A robot cleaner's top is a toughened glass plate, 311 mm across, 3 mm thick and 525 g in mass, and this part holds it down on the flat deck of an ABS frame. Measured from the plate's centre, the glass has a round hole of 80.2 mm centred 66 mm forward, and a slot-shaped hole of 49.2 × 25.2 mm, long side across, centred 85 mm to the right and 70 mm forward; the part must not show in either hole or at the rim. The deck lies 3.2 mm below the lip round the plate, the glass may stand up to 0.5 mm proud of that lip, rooms change by 20 °C, and 50,000 are needed a year.

The joint has to hold glass on plastic without cracking either. Over 20 °C the ABS moves about 0.2 mm more than the glass at the rim (155 mm × 71 × 10⁻⁶ × 20). A rigid glue line would resist that. A foam film with adhesive on both faces shears instead.

I make it 0.4 mm thick. The glass then stands 3.4 mm over the deck, 0.2 mm proud of the lip.

The outline follows the glass but stays 2 mm back from every edge: 307 mm outside, an 84.2 mm round hole, and a slot of 53.2 × 29.2 mm. That hides it and allows for hand placing. The narrowest web, between the two holes, is still about 16 mm wide, so the film can be lifted and laid in one piece.

A steel-rule die cuts the outline and both holes in one stroke. The remaining area of about 670 cm² is ample for a 5 N plate.

CAD program (build123d, mm):

```python
"""Plate film, seen from above. The origin is the plate's centre, on the deck; forward is -y and right is -x."""

import math
from build123d import *

PLATE_D = 311
PLATE_ROOM = 1.05
FILM_T = 0.4
TURRET_Y = -66
TURRET_BASE_R = 39
KEYPAD, KEYPAD_L, KEYPAD_W = (-85, -70), 47, 23


def polar(r, angle, centre=(0, 0)):
    return centre[0] + r * math.cos(math.radians(angle)), centre[1] + r * math.sin(math.radians(angle))


def bearing_of(a, b):
    return math.degrees(math.atan2(b[1] - a[1], b[0] - a[0]))


def disc(d, at=(0, 0)):
    return Face(Wire.make_circle(d / 2, Plane((*at, 0))))


def hull(*circles):
    """The taut outline round circles (centre, radius), given anticlockwise."""
    pairs = list(zip(circles, circles[1:] + circles[:1]))
    normals = [bearing_of(a, b) - math.degrees(math.acos((r - s) / math.dist(a, b))) for (a, r), (b, s) in pairs]
    edges = []
    for ((a, r), (b, s)), normal, after in zip(pairs, normals, normals[1:] + normals[:1]):
        edges.append(Edge.make_line(polar(r, normal, a), polar(s, normal, b)))
        edges.append(Edge.make_three_point_arc(*[polar(s, normal + (after - normal) % 360 * f, b) for f in (0, 0.5, 1)]))
    return Face(Wire(edges))


def slot(a, b, width):
    return hull((a, width / 2), (b, width / 2))


def stadium(length, width, at=(0, 0)):
    return slot((at[0] - (length - width) / 2, at[1]), (at[0] + (length - width) / 2, at[1]), width)


def less(a, *holes):
    return a.cut(*holes).face()


def plate_outline(margin):
    room = 2 * (PLATE_ROOM + 0.05 + margin)
    return less(disc(PLATE_D - 2 * margin), disc(2 * TURRET_BASE_R + room, (0, TURRET_Y)), stadium(KEYPAD_L + room, KEYPAD_W + room, KEYPAD))


with BuildPart() as film:
    extrude(plate_outline(2), FILM_T, dir=(0, 0, 1))

result = film.part
```
